Each rotor of a toy hexacopter turns on a short upright shaft with a gear at its foot and a propeller at its head. All heights are from the gear's lower face.

- Gear: 2.92 mm bore, 0 to 6.2 mm, pressed on and driving without a key.
- Two bronze bushes of 3.00 mm bore, at 6.4 to 8.4 and 20.0 to 22.0 mm. The shaft is pushed up through them with the gear on.
- Propeller: 3 mm bore from 22.2 to 30.7 mm, held by a 1.4 mm cross screw at 27.5.
- 6,500 rpm. When the rotor jams, torque is 10 mN m and the gear is pushed sideways by 1.2 N.
- Every gram counts in flight, and damp grass must not rust it.
- 300,000 a year.

Stiffness comes from the outside diameter and mass from the middle, so I start with drawn stainless tube, 3 x 0.5 mm. It weighs about 0.9 g, against 1.7 g solid. The jam load bends it by 1.2 N x 6.4 mm = 7.7 N mm at the middle of the lower bush. Over a section modulus of 2.0 mm³ that is under 4 MPa.

The lowest 5.9 mm keep the full 3 mm and are knurled to drive the gear. The rest is ground to 2.96 mm, which gives 0.04 mm of running clearance and lets the shaft pass both bushes from below.

A length of tube is faced and knurled in one chucking, cross drilled in a jig and ground. The 1.5 mm cross hole lets the propeller's screw pin the shaft. Both ends have 0.2 mm chamfers. The shaft is 30.5 mm long and stops 0.2 mm short of the bore's end.

The part in build123d (millimetres):

```python
"""Rotor shaft. The gear's lower face is at z = -7.5: add 7.5 to z for the height from that face."""

from build123d import *

HUB_SCREW_Z = 20
CROSS_HOLE = 1.5
GEAR_Z = -7.5
SHAFT_D, JOURNAL_D, SHAFT_TOP, SHAFT_CHAMFER = 3, 2.96, 23, 0.2
SHAFT_BORE = 2  # drawn tube, 3 x 0.5
LOWER_BUSH_Z = -1.1
END_FLOAT = 0.2
GEAR_HUB_TOP = LOWER_BUSH_Z - END_FLOAT

with BuildPart() as shaft:
    with BuildSketch(Plane.XZ) as outline:  # the thicker end is knurled for the gear; the knurl is drawn plain
        Polygon((0, GEAR_Z), (SHAFT_D / 2, GEAR_Z), (SHAFT_D / 2, GEAR_HUB_TOP - 0.3), (JOURNAL_D / 2, GEAR_HUB_TOP - 0.3), (JOURNAL_D / 2, SHAFT_TOP), (0, SHAFT_TOP), align=None)
        ends = outline.vertices().group_by(Axis.Y)
        chamfer([ends[k].sort_by(Axis.X)[-1] for k in (0, -1)], SHAFT_CHAMFER)
    revolve(axis=Axis.Z)
    Hole(SHAFT_BORE / 2)
    with Locations(Location((0, 0, HUB_SCREW_Z), (90, 0, 0))):
        Hole(CROSS_HOLE / 2)

result = shaft.part
```
